- Pivot pin in the rear towers of a loader. One design serves two joints on each side.
- Datum: outer face of the outermost collar. Distances run inward.
- Fixed supports, bored 40 mm in line: collar 0 to 28, plate 28 to 43, inner plate 203 to 213. Nothing should stand past 213.
- An M10 bolt crosses the collar at 14 mm and must hold the pin against turning and sliding.
- Joint 1, cylinder foot: further supports at 43 to 53 and 162 to 203. The moving eye, 56 to 160, has a 45 mm bronze bush at each end and loads the pin with 103 kN.
- Joint 2, link: moving sleeve 44 to 202, bushed alike, about 90 kN.
- Bush bore once pressed in: about 39.94 mm.
- Slow swinging, greased through the eye, grit about.
- 600 a year.

Both joints share the end supports, so one plain pin of 213 mm fits both and ends flush with the inner plate.

Joint 1 decides the strength. Each bush passes on 52 kN. With the reactions taken at the middle of the supports, which is pessimistic, the pin bends with 2.7 kNm, or 430 MPa at 39.84 mm diameter. Mild steel would yield. 42CrMo4 in the heat-treated state carries it, and its skin can be hardened against grit. The bronze sees 52 kN / (45 × 40) = 29 MPa.

I turn the pin, drill it, induction harden it and grind it to 39.84 mm. That leaves 0.10 mm for grease in the bushes and lets it slide through all the supports. Both ends have a 1 mm chamfer for driving it in.

The 11 mm cross hole for the bolt lies 14 mm from the outer end, in the collar, where the pin hardly bends.

The part in CadQuery (millimetres):

```python
"""Tower pin."""

import cadquery as cq

PIN_D = 40
PIN_PLAY = 0.16
KEEPER_L = 28
TOWER_PIN_L = 213
M10_HOLE = 11


def pivot_pin(length):
    """A pin, from its outer end down, with the hole for its cross bolt."""
    r = (PIN_D - PIN_PLAY) / 2
    pin = cq.Workplane("XY").circle(r).extrude(-length).edges("%CIRCLE").chamfer(1)
    bolt_hole = (
        cq.Workplane("YZ")
        .center(0, -KEEPER_L / 2)
        .circle(M10_HOLE / 2)
        .extrude(PIN_D, both=True)
    )
    return pin.cut(bolt_hole)


result = pivot_pin(TOWER_PIN_L)
```
